- Two of these hold the ends of a fixed gear pin in a servo's nylon case, one below and one above the gears.
- Pin: 1.5 mm, hardened and ground, pushed in from the gear side after the bush is in place. At the upper end it enters 1.6 mm deep.
- Case: a moulded hole of 2.78 mm, 1.65 mm deep, in a 4.6 mm boss.
- Gears: they turn on the pin and may slide against the bush. Their end faces must touch the bush and not the nylon. The smaller gear's end is solid only out to 1.32 mm from the axis; teeth begin beyond.
- Load at stall: about 100 N sideways at the upper end.
- Greased, inside a sealed case.
- 40,000 a year.

Straight in the nylon, a 1.5 mm pin would press with 100 / (1.5 × 1.65) = 40 MPa. A bush of 2.8 mm brings that down to 22 MPa. Free-cutting brass turns quickly in these numbers and runs well against steel gear ends.

The outside is 0.02 mm over the hole for a press. That alone won't hold it: a moulded hole of this size strays by about 0.03 mm either way, so a plain bush can sit 0.01 mm loose. A fine straight knurl holds it instead, 2.9 mm over the crests, from 0.4 to 1.4 mm above the end that lies in the case. In the widest hole its crests still bite 0.045 mm a side. It is rolled before the bore is reamed, because rolling squeezes the bore. At 1.8 mm long the bush stands 0.15 mm out of the boss, so the gears meet brass first.

Chamfers of 0.1 mm ease it into the hole. They also end the running face at a radius of 1.3 mm, just inside the smaller gear's solid end, so no tooth rubs on it.

The bore is 1.505 mm, a close slip fit. It opens by 0.3 mm a side at the gear end, because the pin arrives from there and has to find the hole blind.

The model, in CadQuery:

```python
"""Pin bush. Origin: the end that lies in the case. The other end has the pin's lead-in and bears the gears' thrust."""

import cadquery as cq

LEAD_IN = 0.3
CENTRE_PIN_D = 1.5
PIN_PLAY = 0.01  # of the gears on the pin; the bush has half of it
BUSH_D = 2.8
BUSH_L = 1.8
BUSH_CHAMFER = 0.1
KNURL_D = 2.9  # over the crests, which bite into the moulded hole
KNURL_Z = 0.4
KNURL_L = 1.0
KNURL_TEETH = 30
KNURL_DEPTH = 0.12  # the grooves give the metal that rolling raises above BUSH_D
BUSH_BORE = CENTRE_PIN_D + PIN_PLAY / 2


def seat(d, mouth_z, end_z, lead=LEAD_IN):
    """A bore on the z axis, with a lead-in at its mouth."""
    way = 1 if end_z > mouth_z else -1
    return (
        cq.Workplane("XZ")
        .polyline([(0, mouth_z), (d / 2 + lead, mouth_z), (d / 2, mouth_z + way * lead), (d / 2, end_z), (0, end_z)])
        .close()
        .revolve(360, (0, 0, 0), (0, 1, 0))
    )


bush = cq.Workplane("XY").circle(BUSH_D / 2).extrude(BUSH_L).edges("%CIRCLE").chamfer(BUSH_CHAMFER)

# Straight knurl: a raised band with V grooves
band = cq.Workplane("XY", origin=(0, 0, KNURL_Z)).circle(KNURL_D / 2).extrude(KNURL_L)
grooves = (
    cq.Workplane("XY", origin=(0, 0, KNURL_Z))
    .polarArray(KNURL_D / 2, 0, 360, KNURL_TEETH)
    .polygon(4, 2 * KNURL_DEPTH)
    .extrude(KNURL_L)
)
bush = bush.union(band).cut(grooves)

result = bush.cut(seat(BUSH_BORE, BUSH_L, 0))
```
